Inside a robot's lamp column, UV-C light must be kept from the rollers and wiring at both ends. One such screen goes at each end, 40 a year. Positions are from the column's axis. It is held on three M4 pillars 30 mm high, standing on the end plate 48 mm ahead of the axis and 85 mm ahead, 45 mm to each side. Roller screws reach 27.5 mm up from the same plate. A shutter of 156 mm inside radius turns round the front half, and the frame's posts begin 8 mm behind the axis. At the lower end a reflector of about 1 kg stands on the screen while it is being screwed on. Four 55 W lamps shine on it for hours.

UV-C embrittles most plastics, so this is sheet metal: 1.52 mm aluminium, laser-cut flat and powder coated black so that it swallows stray light.

The outline is a disc of 153.5 mm radius, which leaves 2.5 mm to the turning shutter. I keep that gap rather than a rubbing seal, since only grazing light gets through. The disc is cut off straight 7 mm behind the axis, 1 mm short of the posts, with its two corners rounded to 4 mm.

On its pillars it clears the roller screws by 2.5 mm. Three 4.5 mm holes take the screws. The screws also keep it from tipping under the 1 kg reflector. The outline is the same left and right, so one piece serves at both ends.

The part in OpenSCAD (millimetres):

```openscad
// Baffle.

$fn = 360;

SKIN = 1.52;
CLEAR_4 = 4.5;  // clearance holes for screws
eps = 0.01;

function pair(x, y) = [[x, y], [-x, y]];

POST_T = 20;
POST_Y = 18;
BAFFLE_R = 153.5;
BAFFLE_SCREWS = concat(pair(45, -85), [[0, -48]]);
POST_FRONT = POST_Y - POST_T / 2;
CORNER_R = 4;

module holes(d, points) {
    for (p = points)
        translate([p[0], p[1], -eps])
            cylinder(h = SKIN + 2 * eps, d = d);
}

module outline() {
    offset(r = CORNER_R)
        offset(delta = -CORNER_R)
            difference() {
                circle(BAFFLE_R);
                translate([-1.5 * BAFFLE_R, POST_FRONT - 1])
                    square([3 * BAFFLE_R, BAFFLE_R]);
            }
}

module baffle() {
    difference() {
        linear_extrude(SKIN)
            outline();
        holes(CLEAR_4, BAFFLE_SCREWS);
    }
}

baffle();
```
